A ring-shaped duct surrounds each propeller of our underwater vehicle and must be held from the thruster's body ahead of it. Your part bridges the two and should block as little water as possible.

Measured aft from the body's end face:
- Body: face 96 across with a central boss, 56 across and 20 long. Four M6 threads on a 76 circle, at 45° to the vertical.
- Duct: front face at 20, bore 344, outside 400. Four M6 threads on a 376 circle, at top, bottom and both sides.
- Propeller: hub from 26, 66 across; blades from 32, 338 across.

Steered hard at 3 m/s, the duct is pushed sideways with 580 N at 75. At full thrust it also pulls forward with up to 0.75 kN. Sea water; 4 pieces a year.

Both joints are flat and 20 mm apart, so a plain 20 mm plate fits between them. It is cut from 5052 by laser, drilled and counterbored in a jig and hard anodised; 5052 stands sea water well.

Four arms, each 18 wide, run from a 106 mm hub to 24 mm round pads at the duct's screws. They cover 4 x 18 x 119 mm of the passage, about 10%. The arms point at the duct's threads, while the body's screws sit between them at 45°, where a key can reach.

The worst arm bends at the hub. Its share of the pull is 188 N, and the side force, 65 mm behind the plate's middle, adds 100 N. Over 135 mm that makes 39 Nm, or 32 MPa in a section of 18 x 20; 5052 yields at 193. Fillets of 12 mm ease the corners.

A 56.4 bore centres the plate on the boss. Its rear face stays 12 mm ahead of the blades.

On a plain rear face the heads of the body's screws would not clear the propeller's hub. They would stand 6 mm proud, up to 26 where the hub begins, and their inner edges lie on a 66 circle, the hub's own width: the gap would be nil. So these four holes have counterbores 11 across and 5 deep, which leave 5 mm. The screws are M6 x 25: 15 mm pass the plate and 10 go into the body.

CAD program (FreeCAD, mm):

```python
"""Spider. Four arms that hold the duct. z points aft and y up; the body's end face lies at z = 296."""

import math

import FreeCAD as App
import Part
from FreeCAD import Vector

SPIDER_Z = 296
SPIDER_BOLTS = 76
DUCT_Z = 316
DUCT_BOLTS = 376
PLATE = 20
HEAD_BORE, HEAD_SINK = 11, 5  # counterbores that keep the body's screws clear of the propeller's hub
CLEARANCE = {3: 3.4, 4: 4.5, 5: 5.5, 6: 6.6, 8: 9, 10: 11, 12: 13.5, 16: 17.5, 30: 33}
UP = Vector(0, 0, 1)
DOWN = Vector(0, 0, -1)


def circle(d, count, z=0, start=0):
    """Places evenly spaced on a circle about z."""
    angles = [math.radians(start + 360 * k / count) for k in range(count)]
    return [Vector(d / 2 * math.cos(a), d / 2 * math.sin(a), z) for a in angles]


def drilled(places, d, depth):
    """A hole from each place down along z."""
    return [Part.makeCylinder(d / 2, depth, at, DOWN) for at in places]


SPIDER_PLACES, DUCT_PLACES = circle(SPIDER_BOLTS, 4, DUCT_Z, 45), circle(DUCT_BOLTS, 4, DUCT_Z)

hub = Part.makeCylinder(53, PLATE, Vector(0, 0, SPIDER_Z))
bar = Part.makeBox(DUCT_BOLTS / 2, 18, PLATE, Vector(-DUCT_BOLTS / 2, -9, SPIDER_Z))
pad = Part.makeCylinder(12, PLATE, Vector(-DUCT_BOLTS / 2, 0, SPIDER_Z))
arm = bar.fuse(pad).removeSplitter()
arms = [arm.rotated(Vector(0, 0, 0), UP, 90 * k) for k in range(4)]
body = hub.multiFuse(arms).removeSplitter()

# upright edges where the arms meet the hub
corners = [
    e for e in body.Edges
    if e.BoundBox.ZLength > PLATE - 0.01
    and 40 < math.hypot(e.CenterOfMass.x, e.CenterOfMass.y) < 60
    and min(abs(e.CenterOfMass.x), abs(e.CenterOfMass.y)) > 5
]
body = body.makeFillet(12, corners)

holes = [Part.makeCylinder(56.4 / 2, PLATE, Vector(0, 0, SPIDER_Z))]
holes += drilled(DUCT_PLACES, CLEARANCE[6], PLATE)
holes += drilled(SPIDER_PLACES, CLEARANCE[6], PLATE)
body = body.cut(holes)
body = body.cut(drilled(SPIDER_PLACES, HEAD_BORE, HEAD_SINK))

result = body.removeSplitter()
Part.show(result)
```
